Aerials and lamps on an unmanned boat need a level seat on top of each of two side frames, eight seats a year. The frame's top is a row of welded aluminium tubes, 675 mm long and 79 wide, that slopes 8 degrees down towards the middle of the boat. From its fore end and its higher, outer edge, the fittings' welded bosses, 50 in diameter, stand 45 inboard. On the port frame they are at 64, 184 and 594 along; on the starboard frame at 24, 304 and 524. Each fitting weighs 1 kg or less. On the starboard side an 80 wide arm with a light aerial is also butted to the fore end. The frame's two legs end open in its top, and nothing drains them. Salt spray and engine vibration are constant.

The fittings have to stand upright although the frame leans, so the seat is a flat plate welded on level. It rests on the frame's outer edge. At the inner edge that leaves 11 mm, which the weld cannot simply bridge. Left open, the plate would shake on the weld of one edge, and spray would run into the open legs and stand there. So a strip 4 mm thick and 30 high closes the gap along the frame's whole inner face, lapping it by 19 mm and welded to frame and plate, and a like strip closes each end, where the gap tapers to nothing. These strips are the price of not bending or wedging the plate. The legs spread downwards, so the end strips lie on their faces, 18 degrees from upright at the fore end and 31 at the aft end. The inner strip is 702 mm long and covers the edges of both. All three are fitted with the plate lying on the frame, so that they follow the frame as it was welded, and their seams run right round to keep the spray out.

The plate is 730 × 130 mm. The bosses fall on its centreline, with 40 mm of plate on either side for their welds. It reaches past the frame's top at both ends, by 36 mm forward and 19 mm aft, so the foremost boss has full support and the arm has a clear edge to butt on.

With such light fittings strength does not set the thickness. I take 8 mm 5052-H32, laser-cut and painted, with corners rounded to 20 mm. The strips are of the same alloy. No holes are cut, so one blank suits both frames whatever stands on it; on the starboard frame the strips are set as in a mirror.

The model, in FreeCAD:

```python
"""Frame platform with the strips that close it onto the frame, drawn for port in the boat's coordinates: x runs aft from the bow, y to starboard from the centreline, z up.
The frame's top begins at x = 7536, and its outer edge lies at y = -1168, z = 3964."""

import FreeCAD as App
import Part
from FreeCAD import Vector

DECK_Z = 2200
DECK_T = 6
HOUSING_Y = 1375
HOUSING_LEAN = 8
FRAME_LEG = (140, 80, 4)
FRAME_TOP = 1770
PLATFORM = (7500, 8230)
PLATFORM_T = 8
STRIP_T = 4
STRIP_LAP = 19
STRIP_X = (7523, 8225)  # the inner strip covers the edges of the end strips
FRAME_ENDS = ((7536.4, -17.97, -STRIP_T), (8211.4, 30.67, 0))  # x of each end of the frame's top, slope of the leg's face there, and where the strip starts from that face
AFT = Vector(1, 0, 0)
UP = Vector(0, 0, 1)

FOOT_Z = DECK_Z + DECK_T
LEAN = App.Placement(Vector(0, -HOUSING_Y, FOOT_Z), App.Rotation(AFT, 90 - HOUSING_LEAN))
PLATFORM_AT = LEAN.multVec(Vector(0, FRAME_TOP, FRAME_LEG[1] / 2))
corner = Vector(PLATFORM[0], PLATFORM_AT.y - 20, PLATFORM_AT.z)
length = PLATFORM[1] - PLATFORM[0]
width = 130
t = PLATFORM_T
r = 20

# The strips lie on the frame's faces and end at the plate's underside
strips = []
for x, slope, side in FRAME_ENDS:
    strip = Part.makeBox(STRIP_T, 2 * STRIP_LAP, FRAME_LEG[1], Vector(side, -STRIP_LAP, -FRAME_LEG[1] / 2))
    at = LEAN * App.Placement(Vector(x, FRAME_TOP, 0), App.Rotation(UP, slope))
    strips.append(strip.transformed(at.toMatrix()))
inner = Part.makeBox(STRIP_X[1] - STRIP_X[0], 2 * STRIP_LAP, STRIP_T,
                     Vector(STRIP_X[0], FRAME_TOP - STRIP_LAP, -FRAME_LEG[1] / 2 - STRIP_T))
strips.append(inner.transformed(LEAN.toMatrix()))
above = Part.makeBox(length, width, 100, corner)
strips = [strip.cut(above) for strip in strips]

plate = Part.makeBox(length, width, t, corner)
upright = [e for e in plate.Edges if e.BoundBox.ZLength > t / 2]
plate = plate.makeFillet(r, upright)

result = plate.multiFuse(strips).removeSplitter()
Part.show(result)
```
